At the fingertip of an air-driven glove, a bellows ends in a closed tail. Your part ties that tail to the strip on the finger.

Take the middle of the strip's last seat, on the cloth, as datum, x forward. The seat's top is at z = 4. Its hole is 8.2 mm long and 7.1 wide, and widens to 9.8 mm below z = 2.4. The last fold's front face leans forward by 16 degrees. The tail leaves it at x = -3.9, z = 10.7, square to that face. It is 6 mm thick, and a bead of 7.6 mm begins 1.5 mm from the face. The tail must go in from the side.

The bellows pushes with 17.6 N and pulls with 9.2 N, 200,000 times. Stay below z = 20, and keep it light and smooth: it is the part that knocks against things. 150,000 a year.

The thrust acts at most 6.7 mm above the seat, so it tips the cap with up to 17.6 × 6.7 = 118 N mm. I use the hole's full length for the foot, 8 mm, with barbs 9.4 mm wide under the seat's lips.

The body is an open ABS frame with 1.3 mm walls and a window from side to side. Its rear wall leans by 16 degrees, so the fold bears flat on it, and 1.3 mm fits the 1.5 mm before the bead with 0.2 to spare. The tail snaps through a 5 mm throat into a 6.2 mm hole. In suction the bead catches by 0.7 mm round the hole, except at the throat.

The mould parts across the window. An arch through the foot, 3.4 mm wide, draws the same way and avoids a thick lump. The tail's hole can't: it is wider than its throat by 0.6 mm on each side. A slide from behind, along the tail's axis, must form hole and throat. The soft seat gives as the barbs go in. The cap narrows from 16 mm at the base to 13 at the top, with a 2.5 mm radius on its nose. Sharp outer edges round its two side faces would catch on what the cap knocks against, so I round them by 0.5 mm. The corners in the side view have at least 0.8 mm, because the round can't run through a corner tighter than itself.

The part in FreeCAD (millimetres):

```python
"""Tip cap. x = 0 lies 7.3 mm behind the middle of the strip's last seat; z = 0 is on the cloth."""

import math
import FreeCAD as App
import Part
from FreeCAD import Vector

DRAFT = 0.7
PLAY = 0.2
WEB_T = 1
SEAT_H = 4
FOOT_W = 7
FOOT_BARB = 1.2
FOOT_LIP = 1.6
FOOT_TIP = WEB_T + 0.1
FOOT_ARCH, ARCH_Z = 3.4, 3.3  # between the two legs of a foot
CAP_SEAT_X = 7.3
CAP_FOOT_L = 8
CREST_D = 18
FOLD_W = 3
ROOT_D = CREST_D - 2 * FOLD_W  # the bellows' diameter between two folds
AXIS_Z = 10.4
FAN_ANGLE = 16
TAIL_D = 6
TAIL_RISE = 1
EDGE_R = 0.8  # of the corners in the side view
SIDE_EDGE_R = 0.5  # round the two side faces; it must stay below EDGE_R to run through those corners
CAP_THROAT = 5
CAP_L, CAP_W, CAP_TOP_W, CAP_TOP_Z, CAP_WALL, CAP_FLOOR, CAP_NOSE_R = 11, 16, 13, 18, 1.3, 1.2, 2.5


def fanned(x, angle):
    """The middle of a fold that leans forward about the bottom of its root, at x; z = 0 is the bellows' axis."""
    lean = App.Placement(Vector(x, 0, -ROOT_D / 2), App.Rotation(Vector(0, 1, 0), angle))
    return lean * App.Placement(Vector(0, 0, ROOT_D / 2), App.Rotation())


AXIS = App.Placement(Vector(0, 0, AXIS_Z), App.Rotation())
TAIL = App.Placement(Vector(FOLD_W / 2, 0, TAIL_RISE), App.Rotation())  # where the tail leaves the last fold


def outline(corners, y, offset):
    """A wire at y from counterclockwise corners (x, z) or (x, z, radius), moved outward by offset."""
    points = [Vector(c[0], y, c[1]) for c in corners]
    path = []
    for i, corner in enumerate(corners):
        before = (points[i] - points[i - 1]).normalize()
        after = (points[(i + 1) % len(points)] - points[i]).normalize()
        turn = before.getAngle(after)
        tip = points[i] + (before - after) * (offset / math.sin(turn))
        if len(corner) > 2:
            radius = corner[2] + offset
            reach = radius * math.tan(turn / 2)
            middle = tip + (after - before).normalize() * (radius / math.cos(turn / 2) - radius)
            path.append((tip - before * reach, middle, tip + after * reach))
        else:
            path.append((tip,))
    edges = []
    for i, bend in enumerate(path):
        edges.append(Part.LineSegment(path[i - 1][-1], bend[0]).toShape())
        if len(bend) > 1:
            edges.append(Part.Arc(*bend).toShape())
    return Part.Wire(edges)


def drafted(corners, taper):
    """A side view extruded to both sides of y = 0; it narrows outward if taper is positive."""
    slope = math.tan(math.radians(taper))
    wires = [outline(corners, y, -abs(y) * slope) for y in (-CAP_W / 2, 0, CAP_W / 2)]
    return Part.makeLoft(wires, True, True)


def prism(corners, x0, x1):
    """A polygon with corners (y, z), extruded from x0 to x1."""
    points = [Vector(x0, y, z) for y, z in corners]
    return Part.Face(Part.makePolygon(points + points[:1])).extrude(Vector(x1 - x0, 0, 0))


def make_foot(length):
    """The barbed foot, with a lead-in of 45 degrees"""
    lip, barb = SEAT_H - FOOT_LIP, FOOT_W / 2 + FOOT_BARB
    half = [(FOOT_W / 2, SEAT_H + 0.5), (FOOT_W / 2, lip), (barb, lip), (barb, lip - PLAY), (barb - (lip - PLAY - FOOT_TIP), FOOT_TIP)]
    return prism(half[::-1] + [(-y, z) for y, z in half], -length / 2, length / 2)


def foot_arch():
    """The gap between the foot's front and rear legs, which cores it out"""
    return [(-FOOT_ARCH / 2, 0), (FOOT_ARCH / 2, 0), (FOOT_ARCH / 2, ARCH_Z, 0.8), (-FOOT_ARCH / 2, ARCH_Z, 0.8)]


def make_neck_seat(x0, x1, diameter, width, throat):
    """What is cut from an end wall for a neck on the X axis that comes in from the side."""
    bore = Part.makeCylinder(diameter / 2, x1 - x0, Vector(x0, 0, 0), Vector(1, 0, 0))
    entry = prism([(0, throat / 2), (-width / 2 - 0.5, throat / 2 + 0.1), (-width / 2 - 0.5, -throat / 2 - 0.1), (0, -throat / 2)], x0, x1)
    return bore.fuse(entry).removeSplitter()


def cap_side(wall, floor):
    """The cap from the side, or its window; its rear wall leans with the last fold."""
    lean, low, high = math.radians(FAN_ANGLE), SEAT_H + floor, CAP_TOP_Z - wall
    rear = [(z - AXIS_Z + ROOT_D / 2) * math.tan(lean) + (FOLD_W / 2 + wall) / math.cos(lean) for z in (low, high)]
    front, radius = CAP_SEAT_X + CAP_L / 2 - wall, 0.3 if wall else EDGE_R
    return [(rear[0], low, radius), (front, low, radius), (front, high, max(CAP_NOSE_R - wall, radius)), (rear[1], high, radius)]


def cap_seat(start):
    """The tail snaps in from the side, through a throat in the rear wall"""
    neck_seat = make_neck_seat(start, CAP_WALL + PLAY, TAIL_D + PLAY, CAP_W, CAP_THROAT)
    return neck_seat.transformed((AXIS * fanned(0, FAN_ANGLE) * TAIL).toMatrix())


foot, seat, side, window = make_foot(CAP_FOOT_L), cap_seat(-1), cap_side(0, 0), cap_side(CAP_WALL, CAP_FLOOR)
arch = drafted(foot_arch(), -DRAFT).translated(Vector(CAP_SEAT_X, 0, 0))

cap = drafted(side, DRAFT).cut(drafted(window, -DRAFT))
# it narrows toward its top
cap = cap.common(prism([(-CAP_W / 2, SEAT_H), (CAP_W / 2, SEAT_H), (CAP_TOP_W / 2, CAP_TOP_Z), (-CAP_TOP_W / 2, CAP_TOP_Z)], 0, 2 * CAP_L))
for k in (0, -1):  # the outer edges of both side faces
    side_face = sorted(cap.Faces, key=lambda f: f.CenterOfMass.y)[k]
    cap = cap.makeFillet(SIDE_EDGE_R, side_face.OuterWire.Edges)
cap = cap.cut(seat)
cap = cap.fuse(foot.translated(Vector(CAP_SEAT_X, 0, 0))).removeSplitter()
cap = cap.cut(arch)

result = cap.removeSplitter()
Part.show(result)
```
